An inspection robot of up to 12 kg hangs from an overhead rail in a greenhouse and rolls along it. Design one length of that rail; ten are needed a year.

- The wheels run in pairs on the upper flanks, 45° either side of the top, and are set for a round of 38 mm. A roller presses from below.
- Lengths are spliced by an inner joiner, 33.7 mm across and 60 long, with two M6 threads 30 mm apart. One takes the M6 hanging rod, the other a screw, both from above.
- One joiner is centred on the splice; another sits 54 mm from the far end, outside which a stop is clamped.
- Hanging rods are at most 900 mm apart. Sag under the robot: 1 mm at most.
- Condensation and drips, inside and out.
- One person hangs a length from a step, so 1 m at most.

The wheels fix the outside at 38 mm, and the joiner leaves room for a 2 mm wall. The worst load is the whole 118 N at the middle of a 900 mm span. That gives 26,600 N mm, and with I = 36,800 mm⁴ the stress is 14 MPa and the sag 0.7 mm.

Drawn 6063-T6 tube comes round and smooth enough to roll on, and doesn't rust. It is sawn to 800 mm and drilled in a jig, so that any two lengths match at the splice.

Three 6.6 mm holes lie along the top: one 15 mm from the spliced end, and two at 39 and 69 mm from the far end. That makes an end length, and two of them make a rail; a length put in between them needs one hole 15 mm from each end instead. On the top line they stay clear of the wheels' tracks. A 3 mm hole in the underside, 160 mm from the spliced end, lets condensate out.

The part in OpenSCAD (millimetres):

```openscad
// Rail. From its spliced end; the holes on top are for the joiners, the one below lets condensate out.

$fn = 96;

SIDES = [-1, 1];
CLEAR_6 = 6.6;
RAIL_D = 38;
RAIL_WALL = 2;
RAIL_DRAIN_Y = 160;
RAIL_DRAIN_D = 3;
RAIL_L = 800;  // an end length, spliced at one end only
JOINER_HOLES = 30;
JOINER_IN = 54;
JOINER_Y = RAIL_L - JOINER_IN;
RAIL_HOLES = [JOINER_HOLES / 2, for (side = SIDES) JOINER_Y + side * JOINER_HOLES / 2];
eps = 0.01;

module tube() {
    rotate([-90, 0, 0])
        difference() {
            cylinder(d = RAIL_D, h = RAIL_L);
            translate([0, 0, -eps])
                cylinder(d = RAIL_D - 2 * RAIL_WALL, h = RAIL_L + 2 * eps);
        }
}

module wall_hole(d) {
    cylinder(d = d, h = 4 * RAIL_WALL, center = true);
}

difference() {
    tube();
    for (y = RAIL_HOLES)
        translate([0, y, RAIL_D / 2])
            wall_hole(CLEAR_6);
    translate([0, RAIL_DRAIN_Y, -RAIL_D / 2])
        wall_hole(RAIL_DRAIN_D);
}
```
